- Closes the button-cell bay at the back of a toy robot's head. Toy rules ask for a tool to open it and a screw that stays with it.
- Datum: the ledge it rests on, y outward; x = 0 at the head's middle.
- Opening: 25.8 × 15.8 mm, centred at x = -0.6, with a lobe 6.6 mm high that reaches to x = 17.5 round the screw.
- Screw: M2 × 6 pan head at x = 14.2, into an insert below. A 4 mm washer, 0.4 mm thick, lies under the door and grips the thread.
- At the other end the shell has an undercut slot: 4.7 mm high, from x = -13 to -15.2, its roof 1.3 mm over the ledge.
- Cells: a stack 16.2 mm long whose top is 2.8 mm over the ledge. They must not lift off their contacts in a 1 m drop.
- The outside continues the head's curve.
- 200,000 a year.

One screw is enough if the far end hooks. A tongue 4.4 mm wide and 1.2 mm thick reaches 1.5 mm past the panel's edge, into the slot, and the door swings down onto its ledge.

The panel follows the head's curve at 1.4 mm and fits the opening with 0.1 mm of play. Inside, a 1 mm rib runs along the stack and stops 0.25 mm above the cells: near enough to keep them down, without pressing on them.

Round the screw the door stays solid, with a 4.3 mm recess that leaves 1.2 mm under the head. The washer below is wider than the 2.3 mm hole, so the screw can't leave the door.

ABS matches the shell round it in colour and finish, and the door needs no slide.

The model, in CadQuery:

```python
"""Cell door, placed as in the head: x is the brief's, but y runs from the head's seam, so the ledge is at y = 20.5. The door's middle is at z = -7."""

import math
import cadquery as cq

DRAFT, BOSS_DRAFT, ROUNDNESS = 1.5, 1.2, 0.15
WALL = 1.4
PLAY = 0.1
CLEAR_D = 2.3
RECESS_D = 4.3
HEAD = dict(half=23.1, front=22.1, back=26.3, bottom=-23.7, waist=-4, top=22.3, across=3.1, corners=(2.35, 1.9, 5.7, 2.6))
CELL_D = 11.6
CELL_Y = 17.5
CELL_Z = -7
STOP_HALF = 8.25
DOOR_X, DOOR_W, DOOR_H, DOOR_R, DOOR_LEDGE = -0.6, 25.6, 15.6, 4, 20.5
DOOR_SCREW_X, DOOR_EAR_W, DOOR_T = 14.2, 6.4, 1.2
TONGUE_W, TONGUE_L = 4.4, 1.5
X = cq.Vector(1, 0, 0)
Y = cq.Vector(0, 1, 0)


def tan(degrees):
    return math.tan(math.radians(degrees))


def polar(radius, degrees):
    return radius * math.cos(math.radians(degrees)), radius * math.sin(math.radians(degrees))


def quarter(fullness):
    """A quarter of an oval of size 1, from (1, 0) to (0, 1). A share of a true circle gives its flats their draft."""
    ways = [polar(1, k / 2) for k in range(181)]
    return [(c * (r := ROUNDNESS + (1 - ROUNDNESS) / (abs(c) ** fullness + s ** fullness) ** (1 / fullness)), s * r) for c, s in ways]


def evenly(points, count):
    """count + 1 points at even steps along a line of points."""
    points = [cq.Vector(p) for p in points]
    run = [0]
    for a, b in zip(points, points[1:]):
        run.append(run[-1] + (b - a).Length)
    spots, i = [], 0
    for k in range(1, count):
        s = run[-1] * k / count
        while run[i + 1] <= s:
            i += 1
        spots.append(points[i] + (points[i + 1] - points[i]) * ((s - run[i]) / (run[i + 1] - run[i])))
    return [points[0], *spots, points[-1]]


def oval(a0, a, a1, b0, b, b1, corners):
    """Points round an outline that runs from a0 to a1 and from b0 to b1, and is widest at a and b."""
    reaches = ((a1 - a, b1 - b, 1), (a0 - a, b1 - b, -1), (a0 - a, b0 - b, 1), (a1 - a, b0 - b, -1))
    fine = [(a + da * u, b + db * v) for (da, db, way), n in zip(reaches, corners) for u, v in quarter(n)[::way][1:]]
    start = len(fine) * 7 // 8
    return evenly(fine[start:] + fine[:start + 1], 36)[:-1]


def lofted(sections):
    wires = []
    for points in sections:
        edge = cq.Edge.makeSpline(points, periodic=True, parameters=list(range(len(points) + 1)))
        wires.append(cq.Wire.assembleEdges([edge]))
    return cq.Solid.makeLoft(wires)


def pebble(half, front, back, bottom, waist, top, across, corners, grow=0.0):
    """The surface of a pebble, or one so far outside or inside it."""
    outline = oval(-front - grow, 0, back + grow, bottom - grow, waist, top + grow, corners)
    side = [(x, size) for x, size in quarter(across) if size > 0.12]
    stations = evenly([(-x, size) for x, size in side] + side[::-1][1:], 16)
    return lofted([
        [cq.Vector(s.x * (half + grow), p.x * s.y, waist + (p.y - waist) * s.y) for p in outline]
        for s in stations
    ])


def facing(x, y):
    """The plane at the door's middle height that faces along y."""
    return cq.Plane(origin=(x, y, CELL_Z), xDir=X, normal=Y)


def bar(x, y, width, height, length, r=0.4, flare=-DRAFT):
    """A drafted bar or pocket with round corners, width by height where it starts."""
    grow = 2 * length * tan(flare)
    start = cq.Sketch().rect(width, height).vertices().fillet(r).reset()
    end = cq.Sketch().rect(width + grow, height + grow).vertices().fillet(r).reset()
    return (
        cq.Workplane(facing(x, y))
        .placeSketch(start, end.moved(cq.Location(cq.Vector(0, 0, length))))
        .loft(ruled=True)
    )


def recess(x, y):
    """A drafted hole for the screw's head, RECESS_D across where it starts."""
    return cq.Solid.makeCone(RECESS_D / 2, RECESS_D / 2 + 25 * tan(BOSS_DRAFT), 25, cq.Vector(x, y, CELL_Z), Y)


def door_outline():
    """The cell door's plan with its screw ear, from the ledge outward."""
    door = bar(DOOR_X, DOOR_LEDGE, DOOR_W, DOOR_H, 10, r=DOOR_R, flare=-1)
    ear = bar(DOOR_SCREW_X - 2, DOOR_LEDGE, DOOR_EAR_W + 4, DOOR_EAR_W, 10, r=2.6, flare=-1)
    return door.union(ear)


def door_skin():
    return (
        door_outline()
        .intersect(cq.Workplane(obj=pebble(**HEAD)))
        .union(bar(DOOR_X - DOOR_W / 2, DOOR_LEDGE, 2 * TONGUE_L, TONGUE_W, DOOR_T))
        .cut(cq.Workplane(obj=recess(DOOR_SCREW_X, DOOR_LEDGE + DOOR_T)))
    )


def door_room():
    return (
        bar(DOOR_X, DOOR_LEDGE - 1, DOOR_W - 2.2, DOOR_H - 2.4, 9, r=DOOR_R - 1.2)
        .intersect(cq.Workplane(obj=pebble(**HEAD, grow=-WALL)))
        .cut(bar(0, CELL_Y + CELL_D / 2 + 2.5 * PLAY, 2 * STOP_HALF, 1, 4, flare=1))  # a rib keeps the cells down
    )


skin = door_skin()
room = door_room()
screw_hole = cq.Workplane(facing(DOOR_SCREW_X, DOOR_LEDGE - 1)).circle(CLEAR_D / 2).extrude(3)

result = skin.cut(room).cut(screw_hole)
```
